Water that gets into a drone's hollow motor arm must not reach the speed controller at its outer end. Design the stopper: eight an aircraft, 4,000 a year.

The arm is a carbon tube with a 28 mm bore. Its end butts against a shoulder in the motor housing, which leaves only an 18 mm round passage beyond, so nothing may stand proud of the tube's end. Inward there is plenty of room.

Three leads pass through: two of 3.6 mm and one of 2 mm. They are threaded before their plugs are fitted, and can be spread to suit you. They do not move in use.

It sees rinsing water, spray chemicals and vibration, but no pressure. Fitting is by hand, without glue.

A plug that seals on a tube and three leads by squeeze alone has to be rubber. EPDM resists water and dilute chemicals, and the shape moulds in one piece.

The outside is 28.8 mm, so the 28 mm bore squeezes it by 0.4 mm a side. The lead holes are 0.3 mm under size: 3.3, 3.3 and 1.7 mm.

They lie in one row, with one large hole in the middle and the others 5.8 and 5 mm from it. That leaves 2.5 mm of rubber between neighbours.

It is a cup, 7 mm long. A 4 mm face holds the leads, and behind it a skirt with a 2.5 mm wall gives way more easily than a solid plug. The skirt's leading edge is tapered, so a thumb can start it in the tube.

It has no flange, so its face sits flush with the tube's end.

CAD program (CadQuery, mm):

```python
"""Pod bung. Keeps what enters the hollow motor arm out of the speed controller's room. The tube's end lies at z = 0, the tube below it."""

import cadquery as cq

ARM_BORE = 28
POWER_D, SIGNAL_D = 3.6, 2  # the leads of a motor
BUNG_L, BUNG_WALL, BUNG_FACE, BUNG_GRIP, LEAD_GRIP = 7, 2.5, 4, 0.4, 0.15  # the grips are the squeeze a side, in the tube and on a lead
POD_LEADS = [(POWER_D, 0, 0), (POWER_D, -5.8, 0), (SIGNAL_D, 5, 0)]  # diameter, sideways and up from the tube's axis, where each lead passes the bung


r = ARM_BORE / 2 + BUNG_GRIP
cup = (
    cq.Workplane("XZ")
    .polyline([(0, 0), (r, 0), (r, 1.5 - BUNG_L), (r - 0.9, -BUNG_L), (r - BUNG_WALL, -BUNG_L), (r - BUNG_WALL, -BUNG_FACE),
               (0, -BUNG_FACE)])
    .close()
    .revolve(360, (0, 0, 0), (0, 1, 0))
)
for d, side, up in POD_LEADS:
    cup = cup.copyWorkplane(cq.Workplane("XY")).pushPoints([(side, up)]).hole(d - 2 * LEAD_GRIP)

result = cup
```
